Two of these couple a starter's pulley to the toothed cup of an engine, so 100,000 are needed each year. Each swings in a round socket, 8.25 mm wide and 13.6 mm deep with 1° of taper, 14 mm from the crankshaft's axis. Heights are from the socket's mouth: the pulley's flange lies 7 mm above it, and a steering wire runs 1 to 2.7 mm below it, in a slot 4.5 mm wide that guides a point 7.5 mm from the pivot. From 110° off the outward radius, folded inside 22 mm radius, it swings to 65° and must reach at least 2 mm past teeth that begin at 24 mm. There the pulley backs it up to 9.5 mm from the pivot, along a line 2.5 mm behind centre. A tooth then loads it with 700 N at 15.75 mm, in grease and dust.

The tooth's force stands about 60° to the blade, so some 600 N bends it over the 6.25 mm between the backing's edge and the tooth. With a section 7 mm wide and 7.5 mm high, that is 600 × 6.25 / 61 = 61 MPa, plus 7 MPa of thrust. Dry PA6-GF30 takes this, but stress gathers near the backing's corner, to an estimated 110 MPa. Damp PA6-GF30 keeps only about that much and may fail there, so a pawl of it would carry the full load with no safe margin. The pawl is therefore moulded in PPA-GF50, which keeps some 200 MPa when damp, 1.8 times that stress. This takes a mould of hardened steel, heated to about 140 °C.

The blade is 17.5 mm long with a slanted tip, and its corners are rounded to 0.8 mm. Swung out, it reaches about 27 mm radius. The root is 8 mm thick and 14.2 mm long. It stands 1 mm out of the socket, close above the wire, so 13.2 mm is held and 0.4 mm stays free at the bottom.

A 4 mm peg, 3.5 mm long, reaches past the wire. Root and blade are cored to avoid sink marks. Everything draws along the pivot, so the mould needs no slides.

CAD program (OpenSCAD, mm):

```openscad
/* Pawl, moulded in PPA-GF50. It turns about the z axis; z = 0 is the blade's underside, 1 mm below the socket's mouth, and z runs up into the socket.

ROPE_Z, HUB_Z, WEB_Z and PAWL_Z are heights in the whole starter: HUB_Z is the socket's mouth, WEB_Z its bottom and PAWL_Z this program's z = 0.
*/

$fn = 96;

DRAFT = 1;
ROPE_Z = 31;
GROOVE_W = 4;
HUB_Z = 19.4;
WEB_Z = ROPE_Z + GROOVE_W / 2;
WASHER_T = 1;
ROOT_D = 8;
// back, neck and belly from the line through root and peg
PAWL_L = 17.5;
PAWL_H = 7.5;
PAWL_BACK = 2.5;
PAWL_NECK = 2.2;
PAWL_BELLY = 4.5;
PAWL_TIP = 3.5;
BELLY_AT = 8;
PAWL_CORES = [7, 12];
PAWL_CORE_D = 2;
PEG_AT = 7.5;
PEG_D = 4;
PEG_H = 3.5;
PAWL_Z = HUB_Z - WASHER_T;

root_h = WEB_Z - PAWL_Z - 0.4;
core_floor = 2;
tip_r = 0.8;
peg_draft = 0.6;
peg_chamfer = 0.5;
eps = 0.01;

module blade_profile() {
    neck = [0, -PAWL_NECK];
    belly = [BELLY_AT, -PAWL_BELLY];
    back = [0, PAWL_BACK];

    // only the two corners at the tip are round
    hull() {
        offset(r = tip_r) offset(delta = -tip_r)
            polygon([
                neck,
                belly,
                [PAWL_L - PAWL_TIP, -PAWL_BELLY],
                [PAWL_L, PAWL_BACK],
                back
            ]);
        polygon([neck, belly, back]);
    }
}

module blade() {
    hull() {
        linear_extrude(eps) blade_profile();
        translate([0, 0, PAWL_H - eps])
            linear_extrude(eps)
                offset(delta = -PAWL_H * tan(DRAFT)) blade_profile();
    }
}

// blind core, d wide at height top and narrowing down to core_floor
module core(d, top) {
    depth = top - core_floor;
    translate([0, 0, core_floor])
        cylinder(
            h = depth + eps,
            r1 = d / 2 - depth * tan(DRAFT),
            r2 = d / 2 + eps * tan(DRAFT)
        );
}

// reaches 1 mm up into the blade
module peg() {
    end_r = PEG_D / 2 - PEG_H * tan(peg_draft);
    rotate_extrude()
        polygon([
            [0, -PEG_H],
            [end_r - peg_chamfer, -PEG_H],
            [end_r + peg_chamfer * sin(peg_draft), -PEG_H + peg_chamfer * cos(peg_draft)],
            [PEG_D / 2, 0],
            [PEG_D / 2, 1],
            [0, 1]
        ]);
}

module pawl() {
    difference() {
        union() {
            blade();
            cylinder(h = root_h, r1 = ROOT_D / 2, r2 = ROOT_D / 2 - root_h * tan(DRAFT));
            translate([PEG_AT, 0, 0]) peg();
        }
        core(ROOT_D / 2, root_h);
        // the blade is cored along its middle
        for (x = PAWL_CORES)
            translate([x, (PAWL_BACK - PAWL_BELLY) / 2, 0])
                core(PAWL_CORE_D, PAWL_H);
    }
}

pawl();
```
